In a laser welding head this block holds the focusing lens, 30 mm across and 4 thick, with its upper face 10 mm below the head's body. A loose spacer ring, 30 mm across and 10 long, fills that height. Datum is the beam on the body's underside, x forward. The body has M4 threads at (±8, ±18) and (-33, ±16) mm and 4 mm dowels at (18, ±18). Below hangs a window block, 48 mm square about the beam, with dowels at the same two places; its four long screws pass up through this block at (±8, ±18). A flat cover must lie on the front of both blocks, at x = 24. The lens has to stay in place while the window block is off. The head's builder needs 300 a year.

The lens drops in from above, so the body itself closes the seat. The bore is 30.1 mm and 15.15 deep: 10 for the spacer, 4 for the lens and 1.15 for a 1.5 mm O-ring under it. Tightening the block squeezes the ring, which holds the glass without a threaded retainer. Below the ring an 18 mm hole passes the beam.

I mill it from 6061-T6 in two set-ups and anodise it. The block is 64 × 48 × 29 mm. Its extra length goes to the rear, where two screws of its own hold it when the window block comes off, and the front stays flush at 24 mm.

One dowel hole is reamed right through, so the pins from above and below share one axis. At the other place each face has a slot pointing at that hole. It fixes the angle and forgives scatter in the pins' spacing.

The model, in FreeCAD:

```python
"""Focus block."""

import FreeCAD as App
import Part
from FreeCAD import Vector

X = Vector(1, 0, 0)
Z = Vector(0, 0, 1)
LEAD_IN = 0.8  # chamfer on seats and spigots
CLEAR = {3: 3.4, 4: 4.5, 5: 5.5, 6: 6.6, 8: 9, 10: 11, 12: 13.5}
SQUEEZED = 1.15
HEAD_PIN = (4, 8)
DOWEL_FLOAT, DOWEL_PLAY, DOWEL_LEAD = 1, 0.02, 0.5  # of a slot in which a dowel only clocks its piece: room each way along it, play across it, lead-in


def corners(x, y):
    return [(x, y), (-x, y), (-x, -y), (x, -y)]


MIDDLE = [(0, 0)]

BEAM_X = 320
FOCUS_BLOCK, WINDOW_BLOCK = (64, 48, 29), (48, 48, 56)
FOCUS_X = BEAM_X + (WINDOW_BLOCK[0] - FOCUS_BLOCK[0]) / 2  # this block and the window block are flush in front, where the flat cover lies on them
FOCUS_BOLTS, BLOCK_BOLTS, BLOCK_DOWELS = [(-33, 16), (-33, -16)], corners(8, 18), [(18, 18), (18, -18)]
LENS, LENS_SPACER = (30, 4), 10  # the spacer sets the lens's height, and with it the focus
APERTURE = 18


def section(points):
    """A section (x, z) in the plane y = 0."""
    corner_points = [Vector(x, 0, z) for x, z in points]
    return Part.Face(Part.makePolygon(corner_points + corner_points[:1]))


def spun(points, angle=360):
    return section(points).revolve(Vector(0, 0, 0), Z, angle)


def seat(d, depth, lead_in=LEAD_IN):
    r = d / 2
    return spun([(0, 0), (r + lead_in, 0), (r, -lead_in), (r, -depth), (0, -depth)])


def through(spots, d):
    """Holes along z through the whole block."""
    return [Part.makeCylinder(d / 2, FOCUS_BLOCK[2] + 1, Vector(x, y, -FOCUS_BLOCK[2] - 0.5)) for x, y in spots]


def slot_shape(pin):
    """A dowel's slot along y, its mouth on z = 0."""
    r, depth = (pin[0] + DOWEL_PLAY) / 2, pin[1] / 2 + 0.5
    side = [(r + DOWEL_LEAD, 0), (r, -DOWEL_LEAD), (r, -depth)]
    middle = section(side + [(-x, z) for x, z in reversed(side)])
    middle = middle.translated(Vector(0, -DOWEL_FLOAT, 0)).extrude(Vector(0, 2 * DOWEL_FLOAT, 0))
    end = spun([(0, 0), *side, (0, -depth)], 180).translated(Vector(0, DOWEL_FLOAT, 0))
    return middle.multiFuse([end, end.rotated(Vector(0, 0, 0), Z, 180)]).removeSplitter()


# origin on the beam, at its top
length, width, height = FOCUS_BLOCK
holder = Part.makeBox(length, width, height, Vector(FOCUS_X - BEAM_X - length / 2, -width / 2, -height))
upright = [e for e in holder.Edges if e.BoundBox.ZLength > height / 2]
holder = holder.makeFillet(3, upright)

slot = slot_shape(HEAD_PIN)
body_slot = slot.translated(Vector(*BLOCK_DOWELS[1], 0))
window_slot = slot.rotated(Vector(0, 0, 0), X, 180).translated(Vector(*BLOCK_DOWELS[1], -height))

cuts = [
    seat(LENS[0] + 0.1, LENS_SPACER + LENS[1] + SQUEEZED),
    *through(MIDDLE, APERTURE),
    *through(BLOCK_BOLTS + FOCUS_BOLTS, CLEAR[4]),
    *through(BLOCK_DOWELS[:1], HEAD_PIN[0]),
    body_slot,
    window_slot,
]
for piece in cuts:
    holder = holder.cut(piece)

result = holder.removeSplitter()
Part.show(result)
```
